- Purpose: catch rejected blister cards dropped from a gripper head and lead them into a small bin.
- Datum: funnel centre, on top of the stand that it rests on.
- Cards: 90 mm in x, 50 in y, 5 thick, 6 g. They drop flat, one or two at once, from 59 mm above the datum. Their centres are at y ±30 and up to 2 mm off in x, either way.
- Stand: the opening is 149 mm in y, and the plate around it reaches y ±85. In x the opening ends 53.5 mm out on one side and runs on to a second funnel, 108 mm away, on the other.
- Bin: 105 × 130 mm, its rim at z −96.
- A light-band sensor looks across just above the bin; keep clear below z −84.
- It must lift out by hand for cleaning.
- Dry indoor air; 24 needed a year.

The mouth has to take two flat cards side by side, yet the outlet must fit well inside the bin. I make the mouth 103 × 145 mm inside and taper it over 82 mm to a 60 × 110 mm outlet. That ends 2 mm above the sensor's zone.

A card's 90 mm lie along the outlet's 60 mm, so it can't pass flat. A 2 mm rib therefore crosses the mouth 25 mm off its middle. The card strikes it off balance, tips and leaves end first, 50 mm wide. Whether every card does so needs a drop test.

Two cards dropped at once tip together and come down side by side, 100 mm wide. An outlet only 60 mm long would be 40 mm too short for the pair, and they could wedge above it. At 110 mm, with 6 mm corners, it leaves them 10 mm. Its outside still lies 8.5 mm within the bin's at each end.

Laser-sintered PA12 suits this: taper, rib and rim come out as one piece, and 24 a year don't pay for a mould. The walls are 1.5 mm measured level; square to their faces they thin to 1.42 mm in the corners, still enough for 6 g cards.

The 3 mm rim is 162 mm long, so it rests 6.5 mm on the stand at each end and needs no screws. It is 107.5 mm wide, which leaves 0.5 mm to the next funnel.

CAD program (FreeCAD, mm):

```python
"""Funnel."""

import math

import FreeCAD as App
import Part
from FreeCAD import Vector

FUNNEL_RIM, FUNNEL_H, FUNNEL_WALL, FUNNEL_R = (107.5, 162, 3), 82, 1.5, 6
FUNNEL_MOUTH, FUNNEL_OUTLET, FUNNEL_OUTLET_R = (103, 145), (60, 110), 6  # inside; the outlet passes two tipped cards side by side
FUNNEL_RIB, FUNNEL_RIB_X = (2, 12), -25  # each card strikes this rib off its middle, tips, and leaves end first


def rounded_rectangle(width, height, r, z=0):
    x, y = width / 2, height / 2
    a, b = x - r, y - r
    up = Vector(0, 0, 1)
    return Part.Wire([
        Part.makeLine(Vector(x, -b, z), Vector(x, b, z)),
        Part.makeCircle(r, Vector(a, b, z), up, 0, 90),
        Part.makeLine(Vector(a, y, z), Vector(-a, y, z)),
        Part.makeCircle(r, Vector(-a, b, z), up, 90, 180),
        Part.makeLine(Vector(-x, b, z), Vector(-x, -b, z)),
        Part.makeCircle(r, Vector(-a, -b, z), up, 180, 270),
        Part.makeLine(Vector(-a, -y, z), Vector(a, -y, z)),
        Part.makeCircle(r, Vector(a, -b, z), up, 270, 360),
    ])


rim, opening = [
    Part.Face(wire).extrude(Vector(0, 0, FUNNEL_RIM[2]))
    for wire in (
        rounded_rectangle(*FUNNEL_RIM[:2], FUNNEL_R),
        rounded_rectangle(*FUNNEL_MOUTH, FUNNEL_R - FUNNEL_WALL),
    )
]
part = rim.cut(opening)

lofts = []
for wall in (FUNNEL_WALL, 0):
    sections = []
    for z, size, r in ((0, FUNNEL_MOUTH, FUNNEL_R - FUNNEL_WALL), (-FUNNEL_H, FUNNEL_OUTLET, FUNNEL_OUTLET_R)):
        sections.append(rounded_rectangle(*(v + 2 * wall for v in size), r + wall, z))
    lofts.append(Part.makeLoft(sections, True, True))
part = part.fuse(lofts[0].cut(lofts[1]))

slope = math.atan2(2 * FUNNEL_H, FUNNEL_MOUTH[1] - FUNNEL_OUTLET[1])
top = (FUNNEL_MOUTH[1] + FUNNEL_WALL) / 2
bottom = top - FUNNEL_RIB[1] / math.tan(slope)
x = FUNNEL_RIB_X - FUNNEL_RIB[0] / 2
profile = Part.makePolygon([
    Vector(x, -top, 0),
    Vector(x, -bottom, -FUNNEL_RIB[1]),
    Vector(x, bottom, -FUNNEL_RIB[1]),
    Vector(x, top, 0),
    Vector(x, -top, 0),
])
rib = Part.Face(profile).extrude(Vector(FUNNEL_RIB[0], 0, 0))

result = part.fuse(rib).removeSplitter()
Part.show(result)
```
